Inside a flat shipping box, a 9.6 g silicon wafer lies flat, carried at its edge. Design the piece that keeps it there when the lid is shut.

Measure from the wafer's back, which faces up, in mm. The wafer is 100 across with a 32.5 flat that may point anywhere; touch it only in its outer 5. Around it the pocket's wall has a radius of 50.7, widening to 52 at 4.5 up. The shut lid's underside is 5.7 up in the middle and falls to 4.5 at the wall. The lid draws itself down from 2.4 above that, turning 20 degrees; nothing may rub round on the wafer meanwhile.

The wafer must stay put at 5 g after six months closed, at 5 to 60 °C. The piece is washed in deionised water and isopropanol and must shed neither ions nor particles. We need 120,000 a year.

Wafer and spring weigh about 15 g, so 5 g calls for 0.7 N after six months. Natural polypropylene is clean enough but relaxes, perhaps by half, so I aim for just over 3 N when new; both figures need a test. That leaves just over 1.5 N in a cool box and, as polypropylene is only about half as stiff at 60 °C, about 0.8 N in the heat. A spring 1.3 thick would give 2 N when new, and the 0.5 N left in the heat would miss the 0.7 N. At 1.6 thick the spring is (1.6/1.3)³ = 1.9 times as stiff, but the lid gives too, so the force grows only to just over 3 N.

The shape is a dome 1.6 mm thick with eight arms. It stands 7.7 high in a 5.7 gap, so the lid presses it by 2 mm, within the 2.4 that the lid can draw down. The arms taper from about 9 to 8 wide and join in full radii of 7.4, which spread the bending at their roots. Flat toes begin at 46 radius, 4 mm inside the wafer's round edge. The flat lies only 47.3 from the middle, so a toe that began at 48 and pointed at it would miss the wafer by 0.7, and the arm's slope would ride on the flat's edge, where it might scrape off particles. 46 radius is 1.3 inside the flat and still within the outer 5.

The lid bears on a flat pad of only 4.5 radius, so it slips there and the toes stand still. Injection moulding through the middle of the hub fills all arms alike, and a well 0.4 deep should keep the gate mark off the lid.

The model, in CadQuery:

```python
"""Spider spring."""

from math import atan2, cos, hypot, pi, sin
import cadquery as cq

well_r, well_h = 1.5, 0.4  # sinks the gate mark in the spring's pad
wafer_t = 0.525
base_h = 13
seat_z = 8  # the wafer's underside, above the foot of the box
ring_h = 1.2
crown_h = ring_h  # the lid's crown rises as high as the stacking ring around it
arms = 8
spring_r = 50
hub_r = 23.5
arm_root_w = 9
arm_tip_w = 8
tip_r = 1
toe = 4  # begins 1.3 inside the wafer's flat, which lies 47.3 from the middle
heel_r = spring_r - toe
pad_r = 4.5
spring_t = 1.6  # holds the wafer at 60 °C too
squeeze = 2  # of hub, arms and lid together: just over 3 N on the wafer when new, at a modulus of 1030 MPa
spring_z = seat_z + wafer_t
spring_h = base_h + crown_h - spring_z + squeeze

# The dome's arc leaves the flat middle pad level and runs down to the heel
rise = spring_h - spring_t
run = heel_r - pad_r
dome_r = (run**2 + rise**2) / (2 * rise)
half_arc = atan2(run, dome_r - rise) / 2
mid_x = pad_r + dome_r * sin(half_arc)
mid_z = rise - dome_r * (1 - cos(half_arc))

# Dome with a flat pad for the lid and flat toes for the wafer
dome = (
    cq.Workplane("XZ")
    .moveTo(0, rise)
    .lineTo(pad_r, rise)
    .threePointArc((mid_x, mid_z), (heel_r, 0))
    .lineTo(spring_r + toe, 0)
    .lineTo(spring_r + toe, spring_t)
    .lineTo(heel_r, spring_t)
    .threePointArc((mid_x, mid_z + spring_t), (pad_r, spring_h))
    .lineTo(0, spring_h)
    .close()
    .revolve(360, (0, 0, 0), (0, 1, 0))
)

# One full radius joins each arm to the next and touches the hub's circle
taper = (arm_root_w - arm_tip_w) / 2 / (spring_r - hub_r)
half = pi / arms
crotch_r = (arm_tip_w / 2 + spring_r * taper) / (sin(half) + taper * cos(half))
root_r = (hub_r - crotch_r) / (1 / sin(half + taper) - 1)
arm = [(spring_r, -arm_tip_w / 2), (spring_r, arm_tip_w / 2), (crotch_r * cos(half), crotch_r * sin(half))]

# Hub and arms
outline = [
    (x * cos(2 * half * k) - y * sin(2 * half * k), x * sin(2 * half * k) + y * cos(2 * half * k))
    for k in range(arms)
    for x, y in arm
]
star = (
    cq.Workplane("XY")
    .polyline(outline)
    .close()
    .extrude(2 * spring_h, both=True)
    .edges("|Z")
    .filter(lambda e: hypot(e.Center().x, e.Center().y) < hub_r)
    .fillet(root_r)
    .edges("|Z")
    .filter(lambda e: hypot(e.Center().x, e.Center().y) > heel_r)
    .fillet(tip_r)
)
spring = dome.intersect(star)

# Gate well
well = cq.Workplane("XY", origin=(0, 0, spring_h)).circle(well_r).extrude(well_h, both=True)
result = spring.cut(well)
```
